We need a part that leads the cables up through the robot's greased base gear and keeps the grease away from them. Heights count from the underside of the base's roof.

The roof is 14 mm thick, with a 100 mm H7 bore and a flat seat 120 mm across on top. From 31 to 191 mm a gear sleeve with a 106 mm bore spins round the part at up to 600 rpm. The turret's deck turns above it, half a turn either way. Its lip seal is made for a 100 mm shaft and runs at 196 mm. The deck ends at 203 mm, and a ring on it leaves room 102 mm across up to 208 mm.

The cable bundle is 78 mm across and twists as the deck turns. The part stands still and carries no load but the seal's friction. We build 200 robots a year.

The part has to be a tight wall between grease and cables, and a running surface for the seal. I turn it from C45 steel tube, from both ends. Turning alone doesn't finish the seal's track: its spiral marks would carry grease past the lip, and the lip would wear a groove in the soft steel. So from 190 to 199 mm the tube is induction hardened to at least 45 HRC, then ground without feed to Ra 0.2 to 0.8 µm.

The foot is 100.09 mm across and pressed into the roof's bore, which holds it and shuts the grease in without screws. A 106 mm collar, 6 mm high, lands on the seat and sets the height. Above it the tube is 100 mm across. That suits the seal and leaves 3 mm to the spinning sleeve.

The bore is 88 mm. The bundle has 5 mm round it, and the wall is still 6 mm thick. The lower mouth opens to 95 mm over a length of 10, and the upper one has a 2 mm chamfer, so the twisting cables meet no sharp edge.

The top ends at 205 mm, above the deck but 3 mm short of the ring. Its outer edge tapers over 6 mm to 94.5 mm across, to let the seal slide on when the turret is lowered. A shorter taper, over 3 mm to 97 mm, would be 2.5 mm too wide: the tube enters against the lip, and a seal for a 100 mm shaft then wants a lead-in from 94.5 mm, or its lip may fold under. The taper leaves a flat 1.25 mm wide at the top, and 3 mm of full tube above the lip.

The part in FreeCAD (millimetres):

```python
"""Cable tube, upright. z counts from the floor under the robot: the underside of the base's roof, where the tube begins, lies at z = 182."""

import FreeCAD as App
import Part
from FreeCAD import Vector

PAN = 198
BASE_ROOF = 182
TUBE_D, TUBE_BORE, TUBE_COLLAR = 100, 88, 106
DECK_TOP = 385


def turned(profile):
    """A solid of revolution about z from (r, z)."""
    points = [Vector(r, 0, z) for r, z in profile]
    face = Part.Face(Part.makePolygon(points + points[:1]))
    return face.revolve(Vector(0, 0, 0), Vector(0, 0, 1), 360)


TUBE_R, TUBE_SEAT, TUBE_TOP = (TUBE_D + 0.09) / 2, PAN - 2, DECK_TOP + 2
CABLE_TUBE = [(TUBE_BORE / 2 + 3.5, BASE_ROOF), (TUBE_R - 1, BASE_ROOF), (TUBE_R, BASE_ROOF + 2), (TUBE_R, TUBE_SEAT), (TUBE_COLLAR / 2, TUBE_SEAT), (TUBE_COLLAR / 2, TUBE_SEAT + 6), (TUBE_D / 2, TUBE_SEAT + 6),
              (TUBE_D / 2, TUBE_TOP - 6), (TUBE_D / 2 - 2.75, TUBE_TOP), (TUBE_BORE / 2 + 2, TUBE_TOP), (TUBE_BORE / 2, TUBE_TOP - 2), (TUBE_BORE / 2, BASE_ROOF + 10)]  # the top's taper leads the tube into the seal, against its lip

result = turned(CABLE_TUBE)
Part.show(result)
```
